- Holds a small rocker and the end of a cable's sheath on a hydraulic valve block. The cable turns the rocker, which opens a valve.
- Datum: the block's top face, rear face and centre plane.
- Block: two M6 holes in the top, 10 and 40 mm ahead, 34 mm left.
- A valve cartridge's head, 19 mm across, stands on top, 30 mm ahead and 14 mm left.
- Behind the block: the valve's pin stands out 21 mm, 40 mm below the top and 14 mm left, with a head 13 mm across. A leg runs back from the rear face, 26 to 36 mm left, its upper edge 17 mm below the top.
- Rocker: 4 mm thick, 14 mm left of centre, on a 6 mm pin 27 mm behind and 26 mm below the top.
- Cable: 22 mm above the top, in the rocker's plane, pulling rearward; its M6 adjuster is 20 mm long. The rocker's upper end moves back 11 mm.
- Forces: 115 N in the cable, 510 N on the pin.
- Oily, indoors; 2,000 a year.

The pin is below the block's top and the cable above it, so one sheet with a fold each way serves both. It is laser cut from 5 mm S235, folded and zinced.

The flat part lies on the block under two screws. Its inner edge is 26.5 mm off centre, which clears the cartridge's head by 3 mm and leaves room for the rocker to stand up beside it.

The ear folds down next to the rocker with 0.5 mm between them. It is 20 mm wide in the direction of the force: 510 N x 26 mm gives at most 40 MPa below the fold. The fold itself is twisted: 510 N x 28.5 mm, up to the middle of the sheet, gives about 103 MPa of shear in its 20 x 5 mm, and S235 yields at about 136 MPa. Behind the block the flat part, 33.5 mm wide, bends under pin and cable together, 16.8 Nm, at 120 MPa. Both hold, but the sheet can't be thinner.

The cable stop folds up 57 mm behind the block, beyond the rocker's swing. Its 6.2 mm hole takes the adjuster, with a nut on each side. Because sheath and pin are held by the same piece, the cable's own pull stays within it, and the screws take the other 395 N.

The part in CadQuery (millimetres):

```python
"""Rocker mount. x runs ahead from the block's rear face, y left from its centre plane, z up from 40 mm below its top."""

import cadquery as cq

BLOCK_L = 50
BLOCK_W = 80
BLOCK_TOP = 40
VALVE_Y = 14
PUSH_OUT = 21
ROCKER_R = 6
ROCKER_Z = 14
WIRE_Z = 62
ROCKER_X = -PUSH_OUT - ROCKER_R
MOUNT_T, MOUNT_X, MOUNT_Y, MOUNT_OUT, MOUNT_SCREWS = 5, -62, 16.5, 60, ((10, 34), (40, 34))


def l_section(plane, width, depth, t):
    """A folded L: its heel at the origin, its legs along x and y."""
    return (
        cq.Workplane(plane)
        .moveTo(2 * t, 0)
        .lineTo(width, 0)
        .lineTo(width, t)
        .lineTo(2 * t, t)
        .tangentArcPoint((t, 2 * t), relative=False)
        .lineTo(t, depth)
        .lineTo(0, depth)
        .lineTo(0, 2 * t)
        .tangentArcPoint((2 * t, 0), relative=False)
        .close()
    )


edge, rear, front = MOUNT_Y + 2 * MOUNT_T, MOUNT_X + 20, BLOCK_L - 2
plate = (
    cq.Workplane("XY", origin=(0, 0, BLOCK_TOP))
    .polyline([(rear, edge), (front, edge), (front, BLOCK_W / 2), (20, MOUNT_OUT), (rear, MOUNT_OUT)])
    .close()
    .extrude(MOUNT_T)
)

# carries the cable's adjuster
bracket_plane = cq.Plane(origin=(MOUNT_X, MOUNT_OUT, BLOCK_TOP), xDir=(1, 0, 0), normal=(0, -1, 0))
bracket = l_section(bracket_plane, 20, WIRE_Z + 9 - BLOCK_TOP, MOUNT_T).extrude(MOUNT_OUT - VALVE_Y + 9)

# ear for the rocker
ear_plane = cq.Plane(origin=(ROCKER_X, MOUNT_Y, BLOCK_TOP + MOUNT_T), xDir=(0, 0, -1), normal=(1, 0, 0))
ear = l_section(ear_plane, BLOCK_TOP + MOUNT_T - ROCKER_Z + 7, 4 * MOUNT_T, MOUNT_T).extrude(10, both=True)

screws = cq.Workplane("XY", origin=(0, 0, BLOCK_TOP)).pushPoints(MOUNT_SCREWS).circle(3.3).extrude(MOUNT_T)
pivot = cq.Workplane("XZ", origin=(ROCKER_X, MOUNT_Y, ROCKER_Z)).circle(3.1).extrude(-MOUNT_T)
cable = cq.Workplane("YZ", origin=(MOUNT_X, VALVE_Y, WIRE_Z)).circle(3.1).extrude(MOUNT_T)

result = plate.union(bracket).union(ear).cut(screws).cut(pivot).cut(cable)
```
